This pedestal carries a robot arm with a payload of 80 kg; x and y run from its turning axis, z from the floor plate. Below are M20 screws at (±160, ±192.5), spare places at (±192.5, ±110) and 12 mm dowels at (-195, -183) and (195, 183); at z 180 a reducer with a 296 mm pilot, twelve M12 on a 322 circle and a drain at 20 degrees, z 129; at z 229 a stop lever's 40 mm pivot with its M16 screw at (0, 330) and 36 mm pins at (±73.9, 285.5), hit with 170 kN 9.5 mm above their seat, while a 25 mm dog sweeps past at radius 207. A rear socket panel (M6 at 208 x 142, centre z 92), a side hatch (M6 at 144 x 96, centre y 284, z 97), an M5 cable clamp, an M8 earth screw, a 4 mm hole at (175, 0), z 165, for the gauge that finds the turning axis's zero, and a metre of loose cable complete it; tipping peaks at 11 kN m, and 1,000 are made yearly.

Stiffness, a roomy inside and many machined faces point to an iron sand casting, and 1,000 a year pays for its pattern and single core. The core forms a round barrel with walls of about 15 mm, open to a rear box with side walls of about 30 mm, so the cable loop has room and can be reached through panel and hatch.

The foot is 30 mm thick and bears on four corner pads, relieved 6 mm between them, so only the pads are milled. The barrel thickens at the top to give the M12 threads solid metal. Only the two at 75 and 105 degrees run out into the box, after 18 mm; that is 1.5 diameters, and still enough in iron.

The stop sets the rear mass. Above the box lies 67 mm of iron, and the pins go 55 mm into it. The dog pushes the lever with up to 100 kN about 122 mm from its pivot, and the pin holds it at about 73 mm, so the pin takes about 170 kN. The mean pressure is 170,000 / (36 x 55) = 86 MPa; with the overhang it reaches about 430 MPa at the mouth, in compression. Grey iron crushes only at about 700 MPa, but the pin also pulls at the iron on both sides of it, with a tension about as high as the pressure, and grey iron tears at about 250 MPa. In grey iron the mouths of the pin holes would crack in a stop at full speed. So the base is cast in ductile iron, EN-GJS-500-7: this yields at about 300 MPa instead of cracking, and the pressure then evens out along the pin. It acts one way on the upper 36.6 mm and the other way on the lower 18.4 mm, at 170,000 / (36 x (36.6 - 18.4)) = about 260 MPa, and the tension beside the pin is about as high. This is still to be tested. Ductile iron costs a little more than grey and shrinks more as it sets, so the thick iron above the box needs a feeder, which can stand on the pad's top, as that is milled anyway. The pad's front is shaped to stay outside the dog's path.

The model, in CadQuery:

```python
"""Base, cast in ductile iron EN-GJS-500-7."""

import math
import cadquery as cq

DRAFT = 1.2
LEAD_IN = 0.5  # chamfer on turned edges and bore mouths
TIGHT = 0.01  # gap between the stop lever and its buffer
PITCH = {6: 1, 8: 1.25, 12: 1.75}  # ISO 261
TAP_DRILL = {6: 5, 8: 6.8, 12: 10.2}


def level(z):
    return cq.Plane.XY((0, 0, z))


def polar(radius, angle):
    return radius * math.cos(math.radians(angle)), radius * math.sin(math.radians(angle))


def circle_of(count, diameter, start=0):
    """Places on a bolt circle."""
    return [polar(diameter / 2, start + 360 * k / count) for k in range(count)]


def oblong(u0, u1, v0, v1, r=0):
    return [(u0, v0, r), (u1, v0, r), (u1, v1, r), (u0, v1, r)]


def mirrored(half):
    """A whole outline from its half at u > 0."""
    return [*half, *((-p[0], *p[1:]) for p in reversed(half))]


FOOT_T, FOOT_RELIEF, BASE_TOP, BOX_BACK, BOX_HALF, STOP_PAD = 30, 6, 180, 378, 118, 229
BOX_INSIDE, BOX_SILL = BOX_HALF - 22, 24
PAD_HALF, PAD_FRONT, PAD_BACK = 128, 196, 372  # the stop pad straddles the connector box, and keeps outside the dog's path
PAD_OUTLINE = mirrored([(42, 222, 40), (100, PAD_FRONT, 10), (PAD_HALF, PAD_FRONT, 8), (PAD_HALF, PAD_BACK, 8)])
FOOT_HALF = [(95, -209, 15), (124, -228, 8), (184, -228, 12), (228, -188, 12), (228, -119, 12), (207, -84, 15)]
FOOT_OUTLINE = mirrored([*FOOT_HALF, *((u, -v, r) for u, v, r in reversed(FOOT_HALF))])
FOOT_HOLES = [(x, y) for x in (-160, 160) for y in (-192.5, 192.5)]
FOOT_SPARE_HOLES = [(x, y) for x in (-192.5, 192.5) for y in (-110, 110)]
FOOT_DOWELS = [(-195, -183), (195, 183)]
SPOT_D, SPOT_DEPTH = 39, 2
EARTH_AT = (-197, 172)  # left bare of paint
BORE_D = 296
DRAIN_ANGLE = 20
DRAIN_UP = 129
DRAIN_WAY = cq.Plane((*polar(BORE_D / 2 + 29, DRAIN_ANGLE), DRAIN_UP), (0, 0, 1), (*polar(1, DRAIN_ANGLE), 0))
CLAMP_BOLTS = [(0, -34), (0, 34)]
HATCH_UP = 97
CLAMP_WALL = 16  # length of the clamp's threads, and of the ways to them
PANEL_T, PANEL_UP = 4.76, 92  # thickness of the socket panel, and height of its middle
PANEL_FACE = cq.Plane((0, BOX_BACK, PANEL_UP), (-1, 0, 0), (0, 1, 0))
PANEL_BOLTS = [(u, v) for u in (-104, 104) for v in (-71, 71)]
HATCH_FACE = cq.Plane((-122, 284, HATCH_UP), (0, -1, 0), (-1, 0, 0))  # the hatch brings the battery out with it, and opens the way to the harness clamp
HATCH_BOLTS = [(u, v) for u in (-72, 72) for v in (-48, 48)]
TURN_FLANGE_T = 29


def corners(points):
    """For each corner (u, v, radius): where its rounding starts, its middle and its end."""
    found = []
    for k, point in enumerate(points):
        here, before, after = (cq.Vector(*p[:2]) for p in (point, points[k - 1], points[(k + 1) % len(points)]))
        r = point[2] if len(point) > 2 else 0
        if not r:
            found.append([(here.x, here.y)] * 3)
            continue
        a, b = (before - here).normalized(), (after - here).normalized()
        half = a.getAngle(b) / 2
        places = (here + a * (r / math.tan(half)), here + (a + b).normalized() * (r / math.sin(half) - r), here + b * (r / math.tan(half)))
        found.append([(p.x, p.y) for p in places])
    return found


def outline(points, workplane):
    """A polygon with rounded corners."""
    rounds = corners(points)
    wire = workplane.moveTo(*rounds[0][2])
    for start, middle, end in rounds[1:] + rounds[:1]:
        wire = wire.lineTo(*start)
        if start != end:
            wire = wire.threePointArc(middle, end)
    return wire.close()


def prism(points, z0, z1, plane="XY", draft=0):
    """An outline extruded from z0 to z1 of the plane; with draft it narrows toward z1."""
    return outline(points, cq.Workplane(plane).workplane(offset=z0)).extrude(z1 - z0, taper=draft)


def blend(part, radius, shape):
    """Adds the shape to the part, with a fillet where they meet."""
    def shared(edge):
        middle = cq.Vertex.makeVertex(*edge.positionAt(0.5).toTuple())
        return middle.distance(shape.val()) < 1e-3 and middle.distance(part.val()) < 1e-3

    return part.union(shape).edges().filter(shared).fillet(radius)


def drum(profile):
    """A solid of revolution from its outside alone: (diameter, z, corner radius), from the bottom up."""
    bottom = [(0, profile[0][1])] if profile[0][0] else []
    top = [(0, profile[-1][1])] if profile[-1][0] else []
    points = [*bottom, *((p[0] / 2, *p[1:]) for p in profile), *top]
    return outline(points, cq.Workplane("XZ")).revolve(360, (0, 0, 0), (0, 1, 0))


def placed(tool, plane, at):
    solid = tool.val()
    return cq.Workplane(plane).pushPoints(at).eachpoint(lambda place: solid.moved(place), True)


def blind(plane, at, d, depth):
    """Drilled holes; the depth is that of the full diameter."""
    return placed(drum([(0, -depth - 0.3 * d), (d, -depth), (d, 0)]), plane, at)


def tapped(plane, at, size, reach):
    """Blind threaded holes for screws that reach so far into them."""
    d, runout = TAP_DRILL[size], 1.6 * PITCH[size]
    thread = math.ceil(reach + runout)
    depth = thread + runout
    return placed(drum([(0, -depth - 0.3 * d), (d, -depth), (d, -thread), (size, -thread), (size, 0)]), plane, at)


def bored(plane, at, d, depth, lead_in):
    """A machined bore. It enters at the plane and runs against its normal."""
    return placed(drum([(d, -depth), (d, -lead_in), (d + 2 * lead_in, 0)]), plane, at)


STOCK = 3  # on machined faces


def base_body():
    """Parted under the foot."""
    body = prism(FOOT_OUTLINE, FOOT_RELIEF, FOOT_T, draft=2).faces(">Z").edges().fillet(3)
    pad = prism([(126, 226, 6), (183, 226, 11), (226, 187, 11), (226, 120, 11), (205, 88, 6), (160, 88, 6), (126, 140, 6)], FOOT_RELIEF, -STOCK, draft=2)
    for foot in (pad, pad.mirror("YZ"), pad.mirror("XZ"), pad.rotate((0, 0, 0), (0, 0, 1), 180)):
        body = body.union(foot)
    body = body.union(drum([(380, FOOT_T - 2), (380, FOOT_T), (358, FOOT_T, 8), (348, BASE_TOP + STOCK)]))
    rib = prism(oblong(150, 204, -13, 13, 7), FOOT_T - 2, BASE_TOP - 2, draft=DRAFT).faces(">Z").edges().fillet(3)
    for angle in (225, 315):
        body = blend(body, 4, rib.rotate((0, 0, 0), (0, 0, 1), angle))
    box = prism(oblong(-BOX_HALF, BOX_HALF, 110, BOX_BACK + 5.5, 10), FOOT_RELIEF, BASE_TOP - 4, draft=DRAFT).faces(">Z").edges().fillet(4)  # connector box
    body = blend(body, 6, box)
    for angle in (45, 135):
        body = body.union(rib.rotate((0, 0, 0), (0, 0, 1), angle))
    return body.union(prism(PAD_OUTLINE, FOOT_RELIEF, STOP_PAD + STOCK, draft=DRAFT))


def base_core():
    return (
        drum([(316, -40), (328, FOOT_RELIEF), (322, 126, 10), (290, 142), (290, BASE_TOP + STOCK), (280, BASE_TOP + 30)])
        .union(prism(oblong(-BOX_INSIDE, BOX_INSIDE, BOX_SILL, 162, 12), 100, BOX_BACK + 50, cq.Plane((0, 0, 0), (-1, 0, 0), (0, 1, 0))))
        .union(prism(oblong(-64, 64, -42, 42, 8), -40, 26, HATCH_FACE))
    )


STOP_PIVOT_Y = 330
STOP_SWING = 21
STOP_PIN_D = 36
PIVOT_D = 40
PIVOT_DEPTH = 30
LEVER_WIDTH = 54
LEVER_KNEE = 68
STOP_BUFFER_D = 52
STOP_PIN_AT = (cq.Location((0, 0, 0), (0, 0, 1), STOP_SWING) * cq.Location(((LEVER_WIDTH + STOP_BUFFER_D) / 2 + TIGHT, -LEVER_KNEE, 0))).toTuple()[0]
STOP_PINS = [(side * STOP_PIN_AT[0], STOP_PIVOT_Y + STOP_PIN_AT[1]) for side in (-1, 1)]

part = base_body().cut(base_core())

# machined faces
part = (
    part.cut(cq.Workplane("XY").box(480, 480, 10, centered=(True, True, False)).translate((0, 0, -10)))
    .cut(cq.Workplane(level(BASE_TOP)).circle(356 / 2).extrude(10))
    .cut(prism(PAD_OUTLINE, STOP_PAD, STOP_PAD + 10))
    .cut(cq.Workplane("XY").box(260, 10, 200, centered=(True, False, False)).translate((0, BOX_BACK, 0)))
    .cut(cq.Workplane(HATCH_FACE).rect(200, 120).extrude(10))
)

# bores and spot faces
part = (
    part.cut(bored(level(BASE_TOP), [(0, 0)], BORE_D, 42, 1))
    .cut(cq.Workplane(level(FOOT_T)).pushPoints([EARTH_AT]).circle(SPOT_D / 2).extrude(-SPOT_DEPTH))
    .cut(bored(level(STOP_PAD), [(0, STOP_PIVOT_Y)], PIVOT_D, PIVOT_DEPTH, LEAD_IN))
    .cut(bored(level(STOP_PAD), STOP_PINS, STOP_PIN_D, 55, LEAD_IN))
)

# through holes
foot_top = cq.Workplane(level(FOOT_T))
part = part.copyWorkplane(foot_top).pushPoints(FOOT_HOLES).cboreHole(22, SPOT_D, SPOT_DEPTH, FOOT_T)
part = part.copyWorkplane(foot_top).pushPoints(FOOT_SPARE_HOLES).hole(22, FOOT_T)
part = part.copyWorkplane(foot_top).pushPoints(FOOT_DOWELS).hole(12, FOOT_T)
part = part.copyWorkplane(cq.Workplane(level(STOP_PAD - PIVOT_DEPTH))).pushPoints([(0, STOP_PIVOT_Y)]).hole(16, 38)
part = part.copyWorkplane(cq.Workplane(DRAIN_WAY)).pushPoints([(0, 0)]).hole(18, 29)

# the harness clamp takes the harness's pull and twist off the sockets; its screws face the hatch
clamp_threads = cq.Workplane("YZ", origin=(BOX_INSIDE + CLAMP_WALL, 230, HATCH_UP))
clamp_ways = cq.Plane.YZ((BOX_INSIDE + 2 * CLAMP_WALL, 230, HATCH_UP))
part = part.cut(blind(clamp_ways, CLAMP_BOLTS, 6.6, CLAMP_WALL))  # for drill and tap
part = part.copyWorkplane(clamp_threads).pushPoints(CLAMP_BOLTS).hole(5, CLAMP_WALL)

# blind holes
part = (
    part.cut(tapped(level(FOOT_T - SPOT_DEPTH), [EARTH_AT], 8, 20 - 1.5))
    .cut(tapped(level(BASE_TOP), circle_of(12, 322, 15), 12, 55 - TURN_FLANGE_T))
    .cut(tapped(PANEL_FACE, PANEL_BOLTS, 6, 16 - PANEL_T))
    .cut(tapped(HATCH_FACE, HATCH_BOLTS, 6, 16 - PANEL_T))
    .cut(blind(cq.Plane.YZ((175, 0, 0)), [(0, 165)], 4, 8))  # for the tapered pin of the mastering gauge
)

result = part
```
